Job: throw a tone of 27 to 43 kHz forward from a small floor robot, and be its bright "face".

Take the seat in the housing as datum, forward plus. The seat is flat, with a 14 mm throat in its middle and three M3 screws, heads 5.6 across, on radius 12. The housing's bore opens from radius 19.5 at the seat to 29.5 at +14.7, where its front edge ends, 63 across. The horn should cover that edge, without going beyond 70 across or +20.

Children will touch it, and furniture may knock its rim with 30 N. It must not rattle. Dry indoor air; 20 pieces a year.

At 27 kHz a wave is 343 / 27 = 12.7 mm long. A mouth of 57 mm is four and a half waves wide, enough to send the tone forward rather than all round.

The shape is a thin body of revolution, so I spin it from 1.2 mm aluminium over one form, which 20 a year can bear. Tumbling breaks the trimmed rim for fingers, and polishing gives the bright face.

A flat floor round the 14 mm throat holds the three screw heads. From radius 18 the wall flares at 35° to the axis over a depth of 15, then turns out into a flat rim, 65 across, which hides the housing's edge. Both bends have a 3 mm radius on the face.

Only the floor touches when the screws are tight: the rim's back stops 0.3 mm ahead of the housing. It can't buzz there, and a knock bends it no further than that before the housing backs it.

The part in CadQuery (millimetres):

```python
"""Horn. Its inner floor lies on z = 0."""

import math
import cadquery as cq

M3_FREE = 3.4
HORN_D = 65
HORN_DEPTH = 15
HORN_T = 1.2
HORN_FLOOR_R, HORN_FLARE, HORN_BEND_R, THROAT_D = 18, 35, 3, 14
HORN_SCREW_R, HORN_SCREWS = 12, 3


def polar(r, degrees, centre=(0, 0)):
    return (centre[0] + r * math.cos(math.radians(degrees)), centre[1] + r * math.sin(math.radians(degrees)))


turn = 90 - HORN_FLARE
lead = HORN_BEND_R * math.tan(math.radians(turn / 2))
slant = HORN_DEPTH / math.sin(math.radians(turn))
mouth = HORN_FLOOR_R + slant * math.cos(math.radians(turn))

# Centres of the bends at the floor and at the mouth
floor_bend = (HORN_FLOOR_R - lead, HORN_BEND_R)
mouth_bend = (mouth + lead, HORN_DEPTH - HORN_BEND_R)
outer_r, inner_r = HORN_BEND_R + HORN_T, HORN_BEND_R - HORN_T

horn = (
    cq.Workplane("XZ")
    # The horn's inside from the throat outward
    .moveTo(THROAT_D / 2, 0)
    .lineTo(floor_bend[0], 0)
    .threePointArc(polar(HORN_BEND_R, turn / 2 - 90, floor_bend), polar(HORN_BEND_R, turn - 90, floor_bend))
    .lineTo(*polar(HORN_BEND_R, 90 + turn, mouth_bend))
    .threePointArc(polar(HORN_BEND_R, 90 + turn / 2, mouth_bend), (mouth_bend[0], HORN_DEPTH))
    .lineTo(HORN_D / 2, HORN_DEPTH)
    # The underside, back to the throat
    .lineTo(HORN_D / 2, HORN_DEPTH - HORN_T)
    .lineTo(mouth_bend[0], HORN_DEPTH - HORN_T)
    .threePointArc(polar(inner_r, 90 + turn / 2, mouth_bend), polar(inner_r, 90 + turn, mouth_bend))
    .lineTo(*polar(outer_r, turn - 90, floor_bend))
    .threePointArc(polar(outer_r, turn / 2 - 90, floor_bend), (floor_bend[0], -HORN_T))
    .lineTo(THROAT_D / 2, -HORN_T)
    .close()
    .revolve(360, (0, 0, 0), (0, 1, 0))
)

screw_holes = (
    cq.Workplane("XY")
    .polarArray(HORN_SCREW_R, 0, 360, HORN_SCREWS)
    .circle(M3_FREE / 2)
    .extrude(-2 * HORN_T)
)

result = horn.cut(screw_holes)
```
